Robot half's body, manual tool changer. Datum: joint-face centre, Z toward robot, mm.

- Robot: M8 screws, Ø80, at 60, 120, 240, 300°; Ø50 centring disc, 4.5 deep; Ø8 dowel at 150°.
- Tool half: spigot Ø49.96 × 25, root R1; target Ø8 × 6 at (-34.6, 20).
- Bolt Ø17.96 along X, z = 14, x = -33 to 49.5 locked; opens 19 toward -X.
- Lever: hub 15 high about z = 14, two M6 × 0.75 pivot screws at (-58, 0), swing 180°. Shut, its M5 crank screw at (-48.5, 0) is fitted from above; its handle lies on a wall of R150 about (0, 100).
- Catch Ø3.5 enters that wall 3.5 deep at 280° about (0, 100), so at (26, -47.7), z = 5.25.
- Locating pins Ø6 m6, 16 deep: (-20, -22.8), (44, 25); 5.8 kN each.
- Stud shanks Ø6.04 × 6: (30.6, ±25.7), (±6.8, ±37), (-24.5, 22.1), (-35.6, -14.7), (-30.6, -25.7); each needs G1/8 side port and robot-side outlet with O-ring 6 × 1.5, 6 bar.
- Module: 40 wide, face x = 50, M4 at y = ±15, z = 9.
- 3 mm switches near target and lever.
- Label 21 × 6.4.
- Bolt load: 12 kN. 600 yearly.

The bores for spigot, bolt and pins must keep their places to each other, so one block holds them all. It is milled from 7075-T6 plate for strength at low mass, then hard anodised against wear.

The body is 30 mm thick: 25 for the spigot and 5 for the centring disc with 0.5 to spare. The Ø50 bore has a 1.2 mm lead-in that clears the spigot's root fillet. The Ø18 bolt bore runs right through along X and supports the bolt on both sides of the spigot.

At the lever, a 17 mm gap leaves two lugs with M6 threads, one for each pivot screw. A 5.5 mm hole in the robot face lets the crank screw and its key in.

Screw heads sink into Ø14 counterbores from the joint face. Air ports sit at z = 18 in Ø15 spot faces, so fittings that fit these stay above z = 10.5 and leave the wall below free for the handle. The catch drops into a 3.9 mm hole there. Shallow grooves in the joint face take the switches.

CAD program (CadQuery, mm):

```python
"""Master housing."""

import cadquery as cq
from math import atan2, cos, degrees, hypot, radians, sin, tan


def polar(radius, angle, about=(0, 0)):
    return (about[0] + radius * cos(radians(angle)), about[1] + radius * sin(radians(angle)))


HALF_WIDTH = 50
BOW_R = 150
HORN_X = 58
CORNER_R = 8
HORN_R = 10
EDGE = 0.5
HOLE_EDGE = 0.3
RECESS_W = 40.4
MASTER_H = 30
DRILL_POINT = 140
TAP_DRILL = {2: 1.6, 3: 2.5, 4: 3.3, 5: 4.2, 8: 6.8, 10: 8.5}
FLANGE_R = 40
FIXINGS = [polar(FLANGE_R, a) for a in (60, 120, 240, 300)]
CENTRING_D = 50  # H7 in both halves; the centring discs for robot and tool come with the installation
DOWEL_AT, DOWEL_D = polar(FLANGE_R, 150), 8  # midway between two of the standard's six screws
DOWEL_DEPTH = 8
ROBOT_CBORE_D, ROBOT_CBORE_DEPTH = 14, 10  # for M8 cap screws to ISO 4762
ROBOT_THREAD, ROBOT_THREAD_DEPTH = 10, 15  # its core passes an M8 screw
MODULE_Y = 15
MODULE_THREAD, MODULE_THREAD_DEPTH, MODULE_DRILL_DEPTH = 4, 7, 9.5
MODULE_FROM_FACE = 9
TAB_T, TAB_GAP, TAB_X, TAB_THREAD = 3, 24, 54, 3
POCKET_R = 3  # corners of the recess behind the tabs
LABEL_L = 21
LABEL_W = 6.4
LABEL_SEAT_DEPTH, LABEL_PLAY = 0.6, 0.3
MASTER_LABEL_Z = 5.5
SIDE_X, SIDE_Y, CORNER_PORT = 6.8, 37, 47.5
SIDE_SPOT, CORNER_SPOT, HORN_SPOT = 8.8, 14.3, 17.3
INNER_R, INNER_PORT = 33, 138  # channel 4 makes way for the dowel hole
CHANNELS = [
    (polar(FLANGE_R, 40), polar(FLANGE_R, 40), CORNER_PORT, HORN_SPOT),
    ((SIDE_X, SIDE_Y), polar(FLANGE_R, 80), 80, SIDE_SPOT),
    ((-SIDE_X, SIDE_Y), polar(FLANGE_R, 100), 100, SIDE_SPOT),
    (polar(INNER_R, INNER_PORT), polar(INNER_R, INNER_PORT), INNER_PORT, CORNER_SPOT + FLANGE_R - INNER_R),
    (polar(38.5, 202.5), polar(FLANGE_R, 202.5), 202.5, 9.7),
    (polar(FLANGE_R, 220), polar(FLANGE_R, 220), 180 + CORNER_PORT, CORNER_SPOT),
    ((-SIDE_X, -SIDE_Y), polar(FLANGE_R, 260), 260, SIDE_SPOT),
    ((SIDE_X, -SIDE_Y), polar(FLANGE_R, 280), 280, SIDE_SPOT),
    (polar(FLANGE_R, 320), polar(FLANGE_R, 320), 360 - CORNER_PORT, HORN_SPOT),
]
PORT_D = 9.728
PORT_DRILL = 8.8
PORT_FULL_THREAD, TAP_LEAD = 8, 1.8
PORT_THREAD_DEPTH = PORT_FULL_THREAD + TAP_LEAD
PORT_RUN_OUT = 1.5
SPOT_D, SPOT_CORNER = 15, 0.5
MASTER_PORT_Z = 18
PASSAGE_D, PASSAGE_PAST = 4, 1.5
CROSS_PASSAGE_D = 5
OUTLET_THREAD, OUTLET_THREAD_DEPTH = 5, 5.5
ORING_SEAT_D, ORING_SEAT_DEPTH = 8.8, 1.2  # 0.2 tight, so the ring stays in
OUTLETS = [at for _, at, _, _ in CHANNELS]
SOCKETS = [at for at, _, _, _ in CHANNELS]
STUD_SHANK_D = 6
STUD_HOLE_DEPTH = 7.5
SPIGOT_ROOT_R = 1
BOLT_BORE, BOLT_Z = 18, 14
MASTER_BORE_LEAD, MASTER_BORE_EDGE = SPIGOT_ROOT_R + 0.2, 0.7  # the lead-in clears the spigot's root fillet
LOCATORS = [(-20, -22.8), (44, 25)]
LOCATOR_D = 6
LOCATOR_SUNK, LOCATOR_SEAT_D = 16, 5.98  # the m6 shanks are tight in the master
TARGET_ROOM_D, TARGET_ROOM_DEPTH = 8.4, 7
GROOVE_W, GROOVE_DEPTH, GROOVE_BEND_R = 3.2, 3.5, 22
LOCK_GROOVE = [(-53, -12), (-38, 13), (-48, 38)]
PRESENCE_GROOVE = [(-42, 47), (-36.2, 21)]
CLAMP_SEATS = [(-42.7, -5), (-33.5, 32.5)]  # each opens into its groove, so that the clamp reaches the switch
CLAMP_SEAT_D, CLAMP_SEAT_DEPTH = 8, 2.5
CLAMP_THREAD, CLAMP_THREAD_DEPTH, CLAMP_DRILL_DEPTH = 3, 8, 9.5  # the first runs into the bolt's bore and takes 3 of screw
CLAMP_PEG_AT, CLAMP_PEG_D, CLAMP_PEG_DEPTH = (-33.7, 26.3), 2.5, 4
PIVOT = (-58, 0)
LUG_X, LUG_FROM, LUG_TO = -65, -8, 14
LUG_R, LUG_ROOT_R, LUG_GAP = 8, 5.5, 17
CRANK_R = 9.5
CRANK_AT = (PIVOT[0] + CRANK_R, 0)
CRANK_POCKET_X, CRANK_POCKET_FROM, CRANK_POCKET_TO, CRANK_POCKET_R = -43.5, -11.5, 10.5, 2.5
PIVOT_THREAD = 6
CRANK_ACCESS_D = 5.5  # through the robot face, over the crank of the shut lever
HANDLE_H = MASTER_PORT_Z - SPOT_D / 2  # it stays under the ports' spot faces
CATCH_ANGLE, CATCH_Z = 280, HANDLE_H / 2
CATCH_HOLE_D = 3.9
CATCH_HOLE_DEPTH = 4
FRONT_BOW = (0, BOW_R - HALF_WIDTH)


def wall_plane(angle, radius, z, about=(0, 0)):
    """A plane on a side wall: its z points out of the wall, its y up."""
    return cq.Plane(
        origin=(*polar(radius, angle, about), z),
        xDir=(*polar(1, angle + 90), 0),
        normal=(*polar(1, angle), 0),
    )


CATCH_PLANE = wall_plane(CATCH_ANGLE, BOW_R, CATCH_Z, FRONT_BOW)
MASTER_LABEL_PLANE = wall_plane(90, HALF_WIDTH - LABEL_SEAT_DEPTH, MASTER_LABEL_Z)


def from_above(points, z):
    return [cq.Location((x, y, z)) for x, y in points]


def from_below(points, z=0):
    return [cq.Location((x, y, z), (1, 0, 0), 180) for x, y in points]


def point_length(d):
    return d / 2 / tan(radians(DRILL_POINT / 2))


def turned(profile):
    """The solid of a profile of (radius, z) about Z."""
    return cq.Workplane("XZ").polyline(profile).close().revolve(360, (0, 0, 0), (0, 1, 0))


def stepped_hole(*steps, edge=HOLE_EDGE, edge_angle=45, pointed=False):
    """The room of a hole that runs down from z = 0 in steps of (diameter, depth), with a chamfered mouth."""
    mouth = steps[0][0] / 2 + edge * tan(radians(edge_angle))
    profile = [(0, 0), (mouth, 0)] if edge else [(0, 0)]
    top = edge
    for d, depth in steps:
        profile += [(d / 2, -top), (d / 2, -depth)]
        top = depth
    return turned([*profile, (0, -top - pointed * point_length(steps[-1][0]))])


def sink(body, room, places):
    """Cuts a hole's room out of the body, at each place."""
    return body.cut(cq.Workplane("XY").newObject([room.val().moved(place) for place in places]))


def plate():
    """A square with three bowed sides and a straight one for the module."""
    body = cq.Workplane("XY").center(HORN_X - BOW_R / 2, 0).rect(BOW_R, BOW_R).extrude(MASTER_H)
    for angle in (0, 90, 270):
        bow = cq.Workplane("XY").pushPoints([polar(BOW_R - HALF_WIDTH, angle)]).circle(BOW_R).extrude(MASTER_H)
        body = body.intersect(bow)
    body = body.edges("|Z").edges("<X").fillet(CORNER_R)
    return body.edges("|Z").edges(">X").fillet(HORN_R)


def plate_with_lug():
    """The plate with the lever's lug."""
    lug = (
        cq.Workplane("XY", origin=(LUG_X, LUG_FROM, 0))
        .box(-LUG_X, LUG_TO - LUG_FROM, MASTER_H, centered=False)
    )
    roots = cq.selectors.BoxSelector(
        (-HALF_WIDTH - 1, LUG_FROM - 1, 0), (-HALF_WIDTH + 1, LUG_TO + 1, MASTER_H)
    )
    body = plate().union(lug)
    body = body.edges("|Z").edges("<X").fillet(LUG_R)
    return body.edges("|Z").edges(roots).fillet(LUG_ROOT_R)


def port_plane(channel, z):
    """The spot face of a channel's port."""
    _, outlet, direction, spot = channel
    return wall_plane(direction, spot, z, outlet)


def port_depths(channel):
    """Depth of a port's tap drill under the spot face, and of the narrow passage on to a socket that lies further in."""
    to_socket = round(-port_plane(channel, 0).toLocalCoords(cq.Vector(*channel[0], 0)).z, 1)
    if to_socket <= HORN_SPOT:
        return max(to_socket, PORT_THREAD_DEPTH + PORT_RUN_OUT), None
    return PORT_THREAD_DEPTH + PORT_RUN_OUT, to_socket + PASSAGE_PAST


def cut_ports(body, z):
    """Nine radial G1/8 ports in their spot faces."""
    spot_face = (
        cq.Workplane("XY").circle(SPOT_D / 2).extrude(2 * SPOT_D)
        .faces("<Z").edges().fillet(SPOT_CORNER)
    )
    for channel in CHANNELS:
        place = cq.Location(port_plane(channel, z))
        drilled, passage = port_depths(channel)
        body = sink(body, spot_face, [place])
        body = sink(body, stepped_hole((PORT_D, PORT_THREAD_DEPTH), (PORT_DRILL, drilled), edge=0, pointed=True), [place])
        if passage:
            body = sink(body, stepped_hole((CROSS_PASSAGE_D, passage), edge=0, pointed=True), [place])
    return body


def outlet_hole(to_port):
    """An axial M5 outlet under its O-ring's seat."""
    return stepped_hole((ORING_SEAT_D, ORING_SEAT_DEPTH), (OUTLET_THREAD, OUTLET_THREAD_DEPTH),
                        (TAP_DRILL[OUTLET_THREAD], to_port), edge=0, pointed=True)


def cut_module_holes(body, z):
    room = stepped_hole((MODULE_THREAD, MODULE_THREAD_DEPTH), (TAP_DRILL[MODULE_THREAD], MODULE_DRILL_DEPTH), pointed=True)
    return sink(body, room, [cq.Location(wall_plane(0, HALF_WIDTH, z, (0, y))) for y in (-MODULE_Y, MODULE_Y)])


def lock_groove():
    """The bent groove for the lock switch, with round ends."""
    start, corner, end = LOCK_GROOVE
    a = degrees(atan2(corner[1] - start[1], corner[0] - start[0]))
    b = degrees(atan2(end[1] - corner[1], end[0] - corner[0]))
    middle = (a + b) / 2
    centre = polar(GROOVE_BEND_R / cos(radians((b - a) / 2)), middle + 90, corner)
    half = GROOVE_W / 2
    outer, inner = GROOVE_BEND_R + half, GROOVE_BEND_R - half
    return (
        cq.Workplane("XY")
        .moveTo(*polar(half, a - 90, start))
        .lineTo(*polar(outer, a - 90, centre))
        .threePointArc(polar(outer, middle - 90, centre), polar(outer, b - 90, centre))
        .lineTo(*polar(half, b - 90, end))
        .threePointArc(polar(half, b, end), polar(half, b + 90, end))
        .lineTo(*polar(inner, b - 90, centre))
        .threePointArc(polar(inner, middle - 90, centre), polar(inner, a - 90, centre))
        .lineTo(*polar(half, a + 90, start))
        .threePointArc(polar(half, a + 180, start), polar(half, a - 90, start))
        .close()
        .extrude(GROOVE_DEPTH)
    )


def presence_groove():
    """The straight groove for the presence switch."""
    (x0, y0), (x1, y1) = PRESENCE_GROOVE
    return (
        cq.Workplane("XY")
        .center((x0 + x1) / 2, (y0 + y1) / 2)
        .slot2D(hypot(x1 - x0, y1 - y0) + GROOVE_W, GROOVE_W, degrees(atan2(y1 - y0, x1 - x0)))
        .extrude(GROOVE_DEPTH)
    )


# Plate with lug, and the notch between the module's tabs
notch = cq.Workplane("XY").center(HORN_X, 0).rect(2 * (HORN_X - HALF_WIDTH), TAB_GAP).extrude(MASTER_H)
housing = plate_with_lug().cut(notch)

# Module recess above the tabs
recess = (
    cq.Workplane("YZ", origin=(HALF_WIDTH, 0, TAB_T + MASTER_H))
    .box(RECESS_W, 2 * MASTER_H, HORN_X - HALF_WIDTH, centered=(True, True, False))
    .edges("|X").fillet(POCKET_R)
)
housing = housing.cut(recess)
housing = housing.faces("<Z or >Z").edges().chamfer(EDGE)
housing = sink(housing, stepped_hole((TAB_THREAD, TAB_T), edge=0), from_below([(TAB_X, -MODULE_Y), (TAB_X, MODULE_Y)]))
housing = cut_module_holes(housing, MODULE_FROM_FACE)

# Gap between the lugs, down to the bowed wall
gap = (
    cq.Workplane("XY", origin=(LUG_X, 0, BOLT_Z - LUG_GAP / 2))
    .rect(2 * (CRANK_POCKET_X - LUG_X), HALF_WIDTH)
    .extrude(LUG_GAP)
    .cut(plate())
)
housing = housing.cut(gap)

# Room for the crank
crank_room = (
    cq.Workplane("YZ", origin=(LUG_X, (CRANK_POCKET_FROM + CRANK_POCKET_TO) / 2, BOLT_Z))
    .box(CRANK_POCKET_TO - CRANK_POCKET_FROM, LUG_GAP, CRANK_POCKET_X - LUG_X, centered=(True, True, False))
    .edges("|X").fillet(CRANK_POCKET_R)
)
housing = housing.cut(crank_room)

# Threads of the pivot screws; the upper one is set against a disc spring on the lever's hub, and thread locker keeps both
housing = sink(housing, stepped_hole((PIVOT_THREAD, BOLT_Z)), from_below([PIVOT]) + from_above([PIVOT], MASTER_H))

# Way in for the crank pin and its key
housing = sink(housing, stepped_hole((CRANK_ACCESS_D, BOLT_Z)), from_above([CRANK_AT], MASTER_H))

# The hole that the catch drops into
housing = sink(housing, stepped_hole((CATCH_HOLE_D, CATCH_HOLE_DEPTH), edge=0), [cq.Location(CATCH_PLANE)])

# Bores of spigot and bolt; the latter runs on between the lugs
housing = sink(housing, stepped_hole((CENTRING_D, MASTER_H), edge=MASTER_BORE_LEAD), from_below([(0, 0)]))
housing = sink(housing, stepped_hole((CENTRING_D, MASTER_H), edge=MASTER_BORE_EDGE), from_above([(0, 0)], MASTER_H))
bolt_bore = cq.Workplane("YZ", origin=(HORN_X, 0, BOLT_Z)).circle(BOLT_BORE / 2).extrude(LUG_X - HORN_X - 1)
housing = housing.cut(bolt_bore)

# Robot face to ISO 9409-1-80-6-M8; the 5 of bore above the spigot's tip take the centring disc
housing = sink(housing, stepped_hole((ROBOT_CBORE_D, ROBOT_CBORE_DEPTH), (TAP_DRILL[ROBOT_THREAD], MASTER_H), edge=0),
               from_below(FIXINGS))
housing = sink(housing, stepped_hole((ROBOT_THREAD, ROBOT_THREAD_DEPTH)), from_above(FIXINGS, MASTER_H))
housing = sink(housing, stepped_hole((DOWEL_D, DOWEL_DEPTH)), from_above([DOWEL_AT], MASTER_H))

# Coupling face: pin holes, room for the target pin, seats of the switches
housing = sink(housing, stepped_hole((LOCATOR_SEAT_D, LOCATOR_SUNK), (LOCATOR_D - 0.2, LOCATOR_SUNK + 1), pointed=True),
               from_below(LOCATORS))
housing = sink(housing, stepped_hole((TARGET_ROOM_D, TARGET_ROOM_DEPTH), edge=0), from_below([DOWEL_AT]))
housing = housing.cut(lock_groove()).cut(presence_groove())
housing = sink(housing, stepped_hole((CLAMP_SEAT_D, CLAMP_SEAT_DEPTH), (CLAMP_THREAD, CLAMP_THREAD_DEPTH),
                                     (TAP_DRILL[CLAMP_THREAD], CLAMP_DRILL_DEPTH), edge=0, pointed=True),
               from_below(CLAMP_SEATS))
housing = sink(housing, stepped_hole((CLAMP_PEG_D, CLAMP_PEG_DEPTH), edge=0, pointed=True), from_below([CLAMP_PEG_AT]))

# Air channels: stud hole, radial port and axial outlet
housing = sink(housing, stepped_hole((STUD_SHANK_D, STUD_HOLE_DEPTH - 1), (STUD_SHANK_D - 0.2, STUD_HOLE_DEPTH), pointed=True),
               from_below(SOCKETS))
housing = sink(housing, stepped_hole((PASSAGE_D, MASTER_PORT_Z + PASSAGE_PAST), edge=0, pointed=True), from_below(SOCKETS))
housing = cut_ports(housing, MASTER_PORT_Z)
housing = sink(housing, outlet_hole(MASTER_H - MASTER_PORT_Z), from_above(OUTLETS, MASTER_H))

label_seat = cq.Workplane(MASTER_LABEL_PLANE).slot2D(LABEL_L + LABEL_PLAY, LABEL_W + LABEL_PLAY).extrude(1)
housing = housing.cut(label_seat)

result = housing
```
